A robot's drive wheel has a printed nylon hub, 13 mm thick, clamped to its actuator by four M4 cap screws on a 16 mm circle. The screws' heads, 7 mm across, must not sink into the nylon as it creeps, because the joint passes up to 22 N m. Whatever goes under the heads lies at the bottom of a round pocket, 36 mm across and 32 mm deep, centred on the axle and closed by a hub cap. The screws are 20 mm long and must reach at least 4 mm into threads that start 13 mm below the pocket's floor. Each robot has two wheels, so 120 are needed a year, for indoor use.

The four heads alone would press on 4 × 22.6 = 90 mm² of nylon. Single M4 washers of 9 mm raise that to about 190 mm². One common disc of 32 mm gives 740 mm², eight times the heads' own area, and is one piece to fit instead of four.

It is S235, stiff enough at 2 mm to spread the load between the screws. With that thickness a 20 mm screw still has 5 mm in the thread. The disc leaves 2 mm all round in the pocket, so it is placed by its screws and not by its rim. The four 4.5 mm holes keep 5.75 mm of metal to the edge. Laser cutting gives the whole shape; tumbling takes off the burr that would cut into the nylon, and zinc keeps off rust.

CAD program (FreeCAD, mm):

```python
"""Wheel washer. Spreads the wheel's screws over its printed hub.
z runs outward along the axle, and the pocket's floor is at z = 16"""

import math
import FreeCAD as App
import Part
from FreeCAD import Vector

CLEAR = {2: 2.4, 2.5: 2.9, 3: 3.4, 4: 4.5, 5: 5.5, 6: 6.6, 8: 9}
LARGE = dict(bolt=4, output_circle=16)
WHEEL_WEB = 16
WASHER_T = 2


def polar(r, angle):
    return r * math.cos(math.radians(angle)), r * math.sin(math.radians(angle))


def circle_of(d, count, first=0):
    return [polar(d / 2, first + 360 * k / count) for k in range(count)]


def output_points(a):
    return circle_of(a["output_circle"], 4, 45)


washer = Part.makeCylinder(16, WASHER_T, Vector(0, 0, WHEEL_WEB))
holes = [Part.makeCylinder(CLEAR[LARGE["bolt"]] / 2, WASHER_T + 2, Vector(x, y, WHEEL_WEB - 1))
         for x, y in output_points(LARGE)]

result = washer.cut(holes)
Part.show(result)
```
